What the camera stands on, in the tilting cage of a film drone. Thirty a year, for customers with different cameras.

Datum is the tilt axis seen from above, with x across and y to the rear. Four 8 mm square uprights stand on it at x = -87 and 90, y = -19 and 19, with M4 threads in their lower ends. The camera's base is 100 wide and centred on x = -14. Its 1/4-20 thread is nominally at y = 25 and must be free to move 10 forward and 24 back for balance. A lens-rod holder is bolted on with two M3 screws at x = 40.5 and 63.5, y = -12.

We stock a 9.5 mm long tripod screw with a washer 2 thick and 22 across; ISO 1222 wants 4.5 mm of thread standing out. The load is 103 N down, at 3 g.

The tripod screw settles the thickness: 9.5 less 2 for the washer and 4.5 for the camera leaves 3 mm. So it is 3 mm 6061-T6 sheet, cut by laser, tumbled and anodised.

The main strip is 189 x 50 mm and takes the uprights with 4.5 mm holes. The balance slot, 6.6 wide, lets the screw travel from y = 15 to 49. That is too far back for the strip, so a tapered tongue runs out to y = 62, and the washer still lies fully on metal at the rear end.

Three windows take out weight. I keep a 30 mm wide bridge between the two big ones, so that slot and washer have solid sheet round them. As a beam between the uprights, with the load at the camera's middle, the tray sees about 60 MPa beside the windows, against a yield of about 240. The camera's own stiff base spreads the load further.

The model, in CadQuery:

```python
"""Camera tray."""

import cadquery as cq

THICK_PLATE = 3
M3_CLEAR, M4_CLEAR, TRIPOD_CLEAR = 3.4, 4.5, 6.6
HALF = 15  # from the tilt axis to the uprights' inner faces, along y
CAGE_NEAR, CAGE_FAR = -91, 94  # the uprights' outer faces
UPRIGHT = 8
UPRIGHT_Y = HALF + UPRIGHT / 2
CAMERA_X = -14
TRIPOD_Y = 25
TILT_BALANCE = (-10, 24)
ROD_X = 52
HOLDER_Y = -12
HOLDER_SCREWS = 11.5


def window(x, y, width, height, radius=3):
    return cq.Sketch().rect(width, height).vertices().fillet(radius).moved(cq.Location((x, y, 0)))


UPRIGHTS = [(x, side * UPRIGHT_Y) for x in (CAGE_NEAR + UPRIGHT / 2, CAGE_FAR - UPRIGHT / 2) for side in (1, -1)]
HOLDER_BOLTS = [(ROD_X + side * HOLDER_SCREWS, HOLDER_Y) for side in (1, -1)]

side = UPRIGHT_Y + 6
tray = (
    cq.Workplane("XY")
    .polyline([(CAGE_NEAR - 2, -side), (CAGE_FAR + 2, -side), (CAGE_FAR + 2, side), (CAMERA_X + 45, side), (CAMERA_X + 25, 62), (CAMERA_X - 25, 62), (CAMERA_X - 45, side), (CAGE_NEAR - 2, side)])
    .close()
    .extrude(THICK_PLATE)
    .edges("|Z")
    .fillet(4)
)
tray = (
    tray.cut(cq.Workplane("XY").pushPoints(UPRIGHTS).circle(M4_CLEAR / 2).extrude(THICK_PLATE))
    .cut(cq.Workplane("XY").pushPoints(HOLDER_BOLTS).circle(M3_CLEAR / 2).extrude(THICK_PLATE))
    # it sets the balance fore and aft
    .cut(
        cq.Workplane("XY")
        .center(CAMERA_X, TRIPOD_Y + sum(TILT_BALANCE) / 2)
        .slot2D(TILT_BALANCE[1] - TILT_BALANCE[0] + TRIPOD_CLEAR, TRIPOD_CLEAR, 90)
        .extrude(THICK_PLATE)
    )
    .cut(
        cq.Workplane("XY")
        .placeSketch(
            window(CAMERA_X - 41, 0, 50, 28, 6),
            window(CAMERA_X + 29, 0, 30, 28, 6),
            window(ROD_X + 6, 8, 40, 14, 5),
        )
        .extrude(THICK_PLATE)
    )
)

result = tray
```
